Behind this cover, on the end of an indoor machine, are an inverter and a switch box at 400 V, so it may come off only with a tool. It fills the space between a lower cover that ends 622 mm above the floor and a roof lip at 1,155 mm. Two corner posts, whose outer edges are 375 mm from the centre line, offer M6 threads 353 mm to each side at heights of 720 and 970 mm, on a face 25 mm behind the outer skin. On the same two lines, at 1,138 mm, the heads of the roof's screws stand 6.6 mm out from that face and are 14.2 mm across. Make 400 a year.

Four screws hold this cover, with no latch. Their threads lie 25 mm behind the skin, so the side flanges are folded inward again into 28 mm lips that lie on the posts. Each lip has 7 mm holes. In line with them, the skin has 16 mm holes, through which a flanged M6 screw and its socket pass.

The cover is 740 mm wide, which keeps its sides 5 mm inside the posts' edges. It is 527 mm high, with 3 mm of gap above and below.

The roof's screw heads would hold the lips off the posts, so the lips are cut away from 1,120 mm up to the top flange.

It is 2 mm DC01 sheet, laser-cut, folded and powder-coated. The inward lips need a gooseneck punch on the press brake, which is a standard tool.

CAD program (FreeCAD, mm):

```python
"""Upper panel."""

import FreeCAD as App
import Part
from FreeCAD import Vector

W, H = 800, 1175
SKIN_T = 2
FRAME_T = 2.5
ROOF_LIP = 20
DEPTH = 25
GAP = 3
POST_HOLE = 22
SPLIT_Z = 622
TOP_Z = H - ROOF_LIP - GAP
SIDE_Y = W / 2 - DEPTH
UPPER_W = 740
PANEL_LIP = 28
PANEL_Z = (200, 720, 970)
CLEAR = 7
RAIL_H = 52.5
ROOF_RAIL_Z = H - FRAME_T - RAIL_H

X_AXIS = Vector(1, 0, 0)
Y_AXIS = Vector(0, 1, 0)
Z_AXIS = Vector(0, 0, 1)


def centered_box(width, depth, height, y=0, x=0, z=0):
    """A box centred on x and z that starts at y."""
    return Part.makeBox(
        width, depth, height, Vector(x - width / 2, y, z - height / 2)
    )


def edges_along(shape, axis):
    return [
        e for e in shape.Edges
        if abs(e.tangentAt(e.FirstParameter).dot(axis)) > 0.99
    ]


def round_front(box, radius):
    """Round the two edges along x at the front."""
    middle = box.BoundBox.Center.y
    edges = [e for e in edges_along(box, X_AXIS) if e.CenterOfMass.y < middle]
    return box.makeFillet(radius, edges)


def round_upright(box, radius):
    """Round the four upright edges."""
    return box.makeFillet(radius, edges_along(box, Z_AXIS))


def pan(t, width, height, depth, lip):
    """A sheet behind y = 0 with four flanges folded back, corner to corner; the two upright ones have a lip."""
    # Skin with the top and bottom flanges
    ends = round_front(centered_box(width - 4 * t, depth, height), 2 * t).cut(
        round_front(centered_box(width, depth, height - 2 * t, y=t), t)
    )

    # Skin with the side flanges and their lips
    sides = round_upright(centered_box(width, depth, height - 4 * t), 2 * t)
    sides = sides.cut(
        round_upright(centered_box(width - 2 * t, depth - 2 * t, height, y=t), t)
    )
    sides = sides.cut(centered_box(width - 2 * lip, depth, height, y=t))

    # The flanges run on past the bends, almost to the corners
    x, z = (width - t) / 2, (height - t) / 2
    flanges = []
    for s in (-1, 1):
        flanges.append(
            centered_box(width - 2 * t - 0.4, depth - 2 * t, t, y=2 * t, z=s * z)
        )
        flanges.append(
            centered_box(t, depth - 4 * t, height - 2 * t - 0.4, y=2 * t, x=s * x)
        )
    return ends.multiFuse([sides] + flanges).removeSplitter()


def fixed_panel(width, low, x, heights):
    """Its sides have lips, which are screwed to the frame; a socket reaches the screws through the skin."""
    panel = pan(SKIN_T, width, TOP_Z - low, DEPTH, PANEL_LIP).translated(
        Vector(0, 0, (low + TOP_Z) / 2)
    )
    for z in heights:
        for s in (-1, 1):
            screw = Vector(s * x, 0, z)
            panel = panel.cut(Part.makeCylinder(CLEAR / 2, DEPTH, screw, Y_AXIS))
            panel = panel.cut(Part.makeCylinder(16 / 2, SKIN_T, screw, Y_AXIS))
    return panel


sheet = fixed_panel(UPPER_W, SPLIT_Z + GAP, SIDE_Y - POST_HOLE, PANEL_Z[1:])
sheet = sheet.cut(
    Part.makeBox(
        2 * W,
        2 * SKIN_T,
        TOP_Z - SKIN_T - ROOF_RAIL_Z,
        Vector(-W, DEPTH - 2 * SKIN_T, ROOF_RAIL_Z),
    )
)  # clears the roof's screws

result = sheet.removeSplitter()
Part.show(result)
```
